This is the movable front half of a round floor robot's wall, which must slide straight back 4 mm when the 2 kg robot meets furniture at 0.27 m/s. From the robot's centre and the floor: the fixed rear wall starts 8.5 mm behind the centre, with a radius of 164.5 at height 19, leaning in 2.5 degrees up to height 80; fixed parts inside reach a radius of 155 below height 27 and above 72, with cheeks 6 mm ahead of the centre; two 6 mm sleeves stand 114 ahead and 80 to each side, with 5.3 mm free between post and rim, from height 62.4; and posts 24 ahead and 148 to each side end at 64.9, with fixed ribs above them that reach down to 67.8. Two sensor arms, 80 to each side at height 45, have their front 135 ahead and push forward with about 1 N each; 100,000 bumpers a year.

The wall continues the rear one: the same radius and lean, 2.3 mm thick over most of its height, in moulded ABS. The lean also serves as draft.

All guidance hangs on one inner flange, 2.5 mm thick, between heights 65 and 67.5. It rests on the side posts, and the ribs above them, with 0.4 mm of play, keep the bumper's ends from rising when a low edge is struck. It stops 12 mm ahead of the centre, so it still clears the cheeks by 2 mm when pushed back. Two tongues reach in to the sleeves. Their slots are 6.4 mm wide, and their ends stop the bumper after exactly 4 mm. Round each slot the tongue is thickened to 5 mm, which leaves 0.3 mm of play under the sleeve's rim.

A 2 mm rib under the flange reaches down past each arm and meets it 135 mm ahead. Behind the bumper's ends there is a gap of at least 8.2 mm at rest and 4.2 at the stop, so the wall never meets its neighbour. Below the flange the inside opens downward, above it upward, so no slide is needed.

The part in FreeCAD (millimetres):

```python
"""Bumper."""

import math

import FreeCAD as App
import Part
from FreeCAD import Vector

SIDES = (-1, 1)
FAR = 400  # beyond every piece
WALL = 2.5
THIN = 2
LEAST_DRAFT = 0.6
BODY_R, LOW, TOP, LEAN = 164.5, 19, 80, 2.5
RIM_R, SKIN, EDGE = 160, 2.3, 0.5
GAP_FRONT = 0
BUMPER_CORNER = 3
FLANGE_R, FLANGE_Z, FLANGE_END = 149, 65, -12  # inner flange of the bumper
TONGUE_X, TONGUE_Y, TONGUE_W, BUMP = -114, 80, 14, 4  # sleeve of each tongue; the bumper's travel
SLEEVE_D = 6
SLEEVE_RIM_D = 10
SLIDER = 5
FLANGE_TOP = FLANGE_Z + WALL
LEVER_X = -131
LEVER_Z = 45
LEVER_T = 3
LEVER_NOSE = 4


def tan(degrees):
    return math.tan(math.radians(degrees))


def pad(xs, ys, z0, z1, angle):
    """A rectangle at z0, drafted toward z1."""
    wires = []
    for z in (z0, z1):
        inset = abs(z - z0) * tan(angle)
        x0, x1 = xs[0] + inset, xs[1] - inset
        y0, y1 = ys[0] + inset, ys[1] - inset
        wires.append(Part.makePolygon([
            Vector(x0, y0, z), Vector(x1, y0, z), Vector(x1, y1, z), Vector(x0, y1, z), Vector(x0, y0, z)
        ]))
    return Part.makeLoft(wires, True, True)


def span(width, middle=0):
    return middle - width / 2, middle + width / 2


def turned(points, rounds=None):
    """Revolves (r, z) points about z. rounds: {index of a point: radius}."""
    return outline(points, rounds).revolve(Vector(0, 0, 0), Vector(0, 0, 1), 360)


def outline(points, rounds=None, y=0):
    """A polygon of (x, z) points, with some of its corners rounded."""
    rounds = rounds or {}
    corners = [Vector(x, y, z) for x, z in points]
    ends, arcs = [], []
    for i, p in enumerate(corners):
        if i not in rounds:
            ends.append((p, p))
            continue
        radius = rounds[i]
        u = (corners[i - 1] - p).normalize()
        v = (corners[(i + 1) % len(corners)] - p).normalize()
        half = u.getAngle(v) / 2
        reach = radius / math.tan(half)
        start, end = p + u * reach, p + v * reach
        middle = p + (u + v).normalize() * (radius / math.sin(half) - radius)
        ends.append((start, end))
        arcs.append((i, Part.Arc(start, middle, end).toShape()))
    arcs = dict(arcs)
    edges = []
    for i in range(len(corners)):
        if i in arcs:
            edges.append(arcs[i])
        edges.append(Part.LineSegment(ends[i][1], ends[(i + 1) % len(ends)][0]).toShape())
    return Part.Face(Part.Wire(edges))


def across(points, ys=(-FAR, FAR), rounds=None):
    """Extrudes (x, z) points along y."""
    return outline(points, rounds, ys[0]).extrude(Vector(0, ys[1] - ys[0], 0))


def stadium(x0, x1, y, r, z0, z1):
    edges = [
        Part.LineSegment(Vector(x0, y - r, z0), Vector(x1, y - r, z0)),
        Part.Arc(Vector(x1, y - r, z0), Vector(x1 + r, y, z0), Vector(x1, y + r, z0)),
        Part.LineSegment(Vector(x1, y + r, z0), Vector(x0, y + r, z0)),
        Part.Arc(Vector(x0, y + r, z0), Vector(x0 - r, y, z0), Vector(x0, y - r, z0)),
    ]
    face = Part.Face(Part.Wire([e.toShape() for e in edges]))
    return face.extrude(Vector(0, 0, z1 - z0))


def wall_r(z):
    return BODY_R - (z - LOW) * tan(LEAN)


bumper = turned([(BODY_R, LOW), (wall_r(TOP), TOP), (RIM_R, TOP), (RIM_R - 0.2, FLANGE_TOP), (wall_r(FLANGE_Z) - SKIN, FLANGE_Z), (BODY_R - SKIN, LOW)], rounds={1: EDGE, 2: EDGE})
bumper = bumper.common(across([(-FAR, LOW), (GAP_FRONT + 0.3, LOW), (GAP_FRONT - 0.4, TOP), (-FAR, TOP)], rounds={1: BUMPER_CORNER, 2: 1}))

# flange and tongues
base = Vector(0, 0, FLANGE_Z)
disc = Part.makeCylinder(RIM_R + 0.8, WALL, base)
flange = disc.cut(Part.makeCylinder(FLANGE_R, WALL, base))
tongues = [stadium(TONGUE_X - FAR / 4, TONGUE_X, side * TONGUE_Y, TONGUE_W / 2, FLANGE_Z, FLANGE_TOP) for side in SIDES]
flange = flange.fuse(tongues).common(disc)
flange = flange.common(Part.makeBox(FAR, FAR, WALL, Vector(FLANGE_END - FAR, -FAR / 2, FLANGE_Z)))
flange = flange.removeSplitter()

# slots, whose ends are the stops
rims = [stadium(TONGUE_X - BUMP, TONGUE_X, side * TONGUE_Y, SLEEVE_RIM_D / 2, FLANGE_TOP - SLIDER, FLANGE_Z) for side in SIDES]
slots = [stadium(TONGUE_X + 0.2 - BUMP, TONGUE_X - 0.2, side * TONGUE_Y, SLEEVE_D / 2 + 0.2, FLANGE_TOP - SLIDER - 1, FLANGE_TOP + 1) for side in SIDES]

# ribs that push the arms
inside = Part.makeCone(BODY_R - SKIN / 2, BODY_R - SKIN / 2 - (TOP - LOW) * tan(LEAN), TOP - LOW, Vector(0, 0, LOW))
ribs = []
for side in SIDES:
    rib = pad((-BODY_R, LEVER_X - LEVER_NOSE + (FLANGE_Z - LEVER_Z - LEVER_T / 2) * tan(LEAST_DRAFT)), span(THIN, side * TONGUE_Y), FLANGE_Z, LEVER_Z - 6, LEAST_DRAFT)
    ribs.append(rib.common(inside))

bumper = bumper.fuse([flange] + rims + ribs).cut(slots)

result = bumper.removeSplitter()
Part.show(result)
```
